At each end of a tilting glass lampshade, a decorative disc hides the hole in the glass. One design serves both ends, so 6,000 a year are needed. Datum: the face of the ball end on which the disc seats, 14.4 mm across.

- An M10 screw passes through and clamps the disc with up to 1,000 N. Its 12 mm shoulder must stop 6.25 mm from the datum.
- Glass: its end face is 11 mm from the datum, or as near as 9 mm at the left end. It must never touch the disc. Its hole is 16 mm, lined by a rubber grommet with a 22 mm flange 2 mm thick.
- At the right end a friction washer, 24 mm across and 3 mm thick, lies between disc and grommet. Its 12.2 mm hole turns on the screw's shank, which is 12 mm from the shoulder on. It rubs under 72 N and must stay centred.
- Old-brass look, polishable.

The disc does two jobs: it covers the hole, and it sets the pivot screw's position. It is turned from C360 brass bar, so that both seats are square to the bore.

A recess 25 mm across and 2.25 mm deep faces the glass. Its floor lies 6.25 mm from the back, where the screw's shoulder stops. On the right it takes the 24 mm friction washer, which stands 0.75 mm proud of the rim. The screw's shank centres the washer, with 0.1 mm of play all round; the recess clears it by 0.5 mm. On the left the 22 mm grommet flange can move into it when the glass is long.

Overall thickness is 8.5 mm. That leaves 2.5 mm to the glass in its normal place and 0.5 mm at its nearest. The outside diameter of 32.8 mm covers the grommet with about 5 mm to spare all round.

Toward the ball the disc steps in and rises in a dome to 17 mm, slightly wider than the ball's foot. The bore is 10.2 mm, close to the M10 screw.

The model, in FreeCAD:

```python
"""Rosette. z = 0 is the rim toward the glass; the brief's datum, the seat on the ball, is at z = 8.5."""

import math

import FreeCAD as App
import Part
from FreeCAD import Vector

CHAMFER = 0.5  # at the recess's mouth
YOKE_HALF = 145
BALL_L = 17
ROSETTE_H = 8.5
ROSETTE = [(16.4, 0), (16.4, 3), (15.2, 4.2, 1.2), (14.4, 4.2), (14.4, 5), (13.6, 6, 1.1), (8.5, ROSETTE_H, 20)]
ROSETTE_BORE, ROSETTE_RECESS = 10.2, 25
FLANGE = 2
SQUEEZE = 0.25
FIBRE = 3
SHADE_HALF = 117
ROSETTE_X = YOKE_HALF - BALL_L - ROSETTE_H
SHOULDER_X = SHADE_HALF + FLANGE - SQUEEZE + FIBRE
RECESS_DEPTH = SHOULDER_X - ROSETTE_X


def section(points):
    """The half section inside a profile, upright."""
    edges = []
    for p, q in zip(points, points[1:] + points[:1]):
        start, end = Vector(p[0], 0, p[1]), Vector(q[0], 0, q[1])
        if len(q) > 2:
            radius = q[2]
            chord = end - start
            sagitta = radius - math.sqrt(radius**2 - (chord.Length / 2) ** 2)
            outward = Vector(chord.z, 0, -chord.x).normalize()
            middle = (start + end) * 0.5 + outward * sagitta
            edges.append(Part.Arc(start, middle, end).toShape())
        else:
            edges.append(Part.LineSegment(start, end).toShape())
    return Part.Face(Part.Wire(edges))


def socket(d, depth):
    """A bored seat with a chamfered mouth, from z = 0 up."""
    profile = section([(0, 0), (d / 2 + CHAMFER, 0), (d / 2, CHAMFER), (d / 2, depth), (0, depth)])
    return profile.revolve(Vector(0, 0, 0), Vector(0, 0, 1), 360)


def rosette_section():
    return section([(0, 0), *ROSETTE, (0, ROSETTE_H)])


body = rosette_section().revolve(Vector(0, 0, 0), Vector(0, 0, 1), 360)
bore = Part.makeCylinder(ROSETTE_BORE / 2, ROSETTE_H)
result = body.cut(bore).cut(socket(ROSETTE_RECESS, RECESS_DEPTH))
Part.show(result)
```
